A bought castor carries the tail of a small indoor robot. Its mounting plate ends short of the deck, and this piece fills the gap so that the deck lies level.

Measured from the castor's stem axis:

- The gap between plate and deck is 2 mm.
- The plate is 38 × 38 mm. The stem's rivet head stands on its middle, ø7 and 1.2 mm high.
- The deck's tail narrows rearward and is 18 mm wide at its end, 20 mm behind the axis.
- Two M3 screws pass up through plate and packer into the deck, 13 mm ahead of and behind the axis.
- It carries up to 44 N in compression, up to 22 mm off the axis, when a hand presses on the robot.

Five are needed a year.

A flat spacer is enough: 44 N over about 560 mm² is 0.08 MPa, and even with the load off the axis the stress stays under 1 MPa. It is milled from 2 mm white ABS sheet, which gives the gap directly once the edges are deburred. It isn't laser-cut, because ABS melts into a raised bead along the cut and gives off poisonous fumes.

It runs the plate's full 38 mm, so the plate can't rock fore and aft. Its width is 17 mm, which keeps it under the deck even where the tail is only 18 mm wide. A 9 mm hole in the middle clears the 7 mm rivet head, which is lower than the sheet is thick and so never touches the deck. Two 3.4 mm holes pass the screws, and these also hold the packer in place. The corners are rounded to 1 mm.

CAD program (CadQuery, mm):

```python
"""Castor packer."""

import cadquery as cq

CLEAR_3 = 3.4
PLATE_W = 38
PLATE_SCREWS = (-13, 13)
PACKER_W, PACKER_T, PACKER_CORNER, RIVET_ROOM_D = 17, 2, 1, 9

result = (
    cq.Workplane("XY")
    .rect(PLATE_W, PACKER_W)
    .extrude(PACKER_T)
    .edges("|Z")
    .fillet(PACKER_CORNER)
    .faces(">Z")
    .workplane(origin=(0, 0, PACKER_T))
    .hole(RIVET_ROOM_D)
    .pushPoints([(x, 0) for x in PLATE_SCREWS])
    .hole(CLEAR_3)
)
```
